**Holds a servo motor and encloses its spur gears beside an indexer's body.** Origin: worm axis on the body's machined face; x across, y up, depth outward.

- Worm gear at (0, 0): 66 mm over the teeth, depth 11 to 25.
- Centring pilot round the worm: 69.98 mm, 5.5 mm proud. It can shift 0.39 mm up or down when play is reset; the case must follow it.
- Motor axis at (0, 52.5). Its gear is 45 mm over the teeth, depth 10 to 26, level with the end of the 35 mm shaft.
- Motor: 80 mm square flange, 70 × 3 spigot, four M6 screws on a 90 mm circle, 3.4 kg.
- M6 tapped holes in the body: (±31, −31), (−32, 100), (−10, 100).
- Keep clear of a hose union at (38, 111.5), 16.2 mm over its corners.
- Up to depth 8.6, stay inside the window of the sheet cover's flange: x ±41, y −41 to 109, with lower corners rounded to 13 mm and the upper left one to 9 mm. Right of x −28 the window reaches higher, and above y 93 it widens to the right, past the hose union.
- Grease inside; a sheet cover keeps coolant off the outside. 400 a year.

The motor shaft's end sits at depth 10 and the shaft is 35 mm long, so the case is 45 mm deep. It is 80 mm wide, like the motor, and milled from continuously cast ductile iron bar, which needs no pattern.

- **Centring:** the worm gear's room is bored 70 mm and fits the pilot directly. That leaves 2 mm round the teeth and 5 mm of wall, or 2 mm beside the gasket's bed.
- **Following the worm:** the four body holes are 7.2 mm, giving M6 screws 0.6 mm each way against the 0.39 mm needed. They lie above and below the motor flange, with their heads sunk 21 mm.
- **Motor gear:** a 50 mm bore runs right through, 2.5 mm clear of the teeth.
- **Sealing:** a bed 1.6 mm deep and 3 mm wide round both rooms takes a 2 mm gasket. Cut the gasket 2 mm wide, not 3: the pilot closes the bed's inner side, and the rubber's 2 × 2 = 4 mm² must find room in 3 × 1.6 = 4.8 mm². Then the case still seats metal to metal; a gasket as wide as the bed would hold it off the body. The motor recess is 4.6 mm deep; behind the 3 mm spigot, 1.6 mm is left for a 2 mm O-ring.

The top slopes away below the hose union.

CAD program (CadQuery, mm):

```python
"""Gear case.

The brief's origin is at (92, 84, 60) here; its x, y and depth run along Y, Z and X.
"""

from math import radians, tan
import cadquery as cq

CENTRE = 135
MODULE = 2
WHEEL_TEETH = 60
WORM_R = 15
WHEEL_AT = 74
WHEEL_W = 20
WHEEL_R = MODULE * WHEEL_TEETH / 2
WORM_Y = WHEEL_AT + WHEEL_W / 2
WORM_Z = CENTRE - WHEEL_R - WORM_R
SPUR_MODULE, PINION_TEETH, GEAR_TEETH = 1.5, 28, 42
MOTOR_Z = WORM_Z + SPUR_MODULE * (PINION_TEETH + GEAR_TEETH) / 2
BODY_RIGHT = 92
CASE_AT, MOTOR_AT, CASE_HALF, CASE_BOTTOM, CASE_TOP, CASE_CORNER, CASE_CHIN = BODY_RIGHT, 137, 40, 20, 168, 8, 12
CASE_SLOPE_Y, CASE_SLOPE_Z = 82, 153  # the top falls away under the hose union
BED_W = 3
BED_DEPTH = 1.6
GEAR_ROOM_R, GEAR_ROOM_END, PINION_ROOM_R, MOTOR_SPIGOT_R, MOTOR_RECESS = 35, 121, 25, 35, 4.6
CASE_PLACES = [(WORM_Y - 31, 29), (WORM_Y + 31, 29), (WORM_Y - 32, 160), (WORM_Y - 10, 160)]  # clear of the motor
CASE_OUTLINE = [(WORM_Y - CASE_HALF, CASE_BOTTOM), (WORM_Y + CASE_HALF, CASE_BOTTOM), (WORM_Y + CASE_HALF, CASE_SLOPE_Z),
                (CASE_SLOPE_Y, CASE_TOP), (WORM_Y - CASE_HALF, CASE_TOP)]
TAP_D, TAP_CORE, TAP_DEPTH, TAP_DRILLED = 6, 5, 11.5, 13.5  # M6, drawn at the major diameter
CASE_ROOMS = [((WORM_Y, WORM_Z), GEAR_ROOM_R, CASE_AT, GEAR_ROOM_END), ((WORM_Y, MOTOR_Z), PINION_ROOM_R, CASE_AT, MOTOR_AT), ((WORM_Y, MOTOR_Z), MOTOR_SPIGOT_R, MOTOR_AT - MOTOR_RECESS, MOTOR_AT)]
GASKET_BEDS = [(centre, r + BED_W, CASE_AT, CASE_AT + BED_DEPTH) for centre, r, *_ in CASE_ROOMS[:2]]


def right(x):
    return cq.Workplane("YZ", origin=(x, 0, 0))


part = (
    right(CASE_AT)
    .polyline(CASE_OUTLINE)
    .close()
    .extrude(MOTOR_AT - CASE_AT)
    .edges("|X").edges("not <Z").fillet(CASE_CORNER)
    .edges("|X").edges("<Z").fillet(CASE_CHIN)
)

for centre, r, start, end in CASE_ROOMS + GASKET_BEDS:
    part = part.cut(right(start).center(*centre).circle(r).extrude(end - start))

part = (
    part.copyWorkplane(right(MOTOR_AT))
    .pushPoints(CASE_PLACES)
    .cboreHole(7.2, 11.5, 21)  # wide enough for the pilot's shift of 0.39 up or down
)

tap = (
    cq.Workplane("XZ")
    .polyline([
        (0, 0),
        (TAP_D / 2, 0),
        (TAP_D / 2, -TAP_DEPTH),
        (TAP_CORE / 2, -TAP_DEPTH),
        (TAP_CORE / 2, -TAP_DRILLED),
        (0, -TAP_DRILLED - TAP_CORE / 2 * tan(radians(20))),
    ])
    .close()
    .revolve(360, (0, 0), (0, 1))
    .val()
)
part = part.cut(
    right(MOTOR_AT)
    .center(WORM_Y, MOTOR_Z)
    .polarArray(45, 45, 360, 4)
    .eachpoint(lambda loc: tap.moved(loc), useLocalCoordinates=True, combine=True)
)

result = part
```
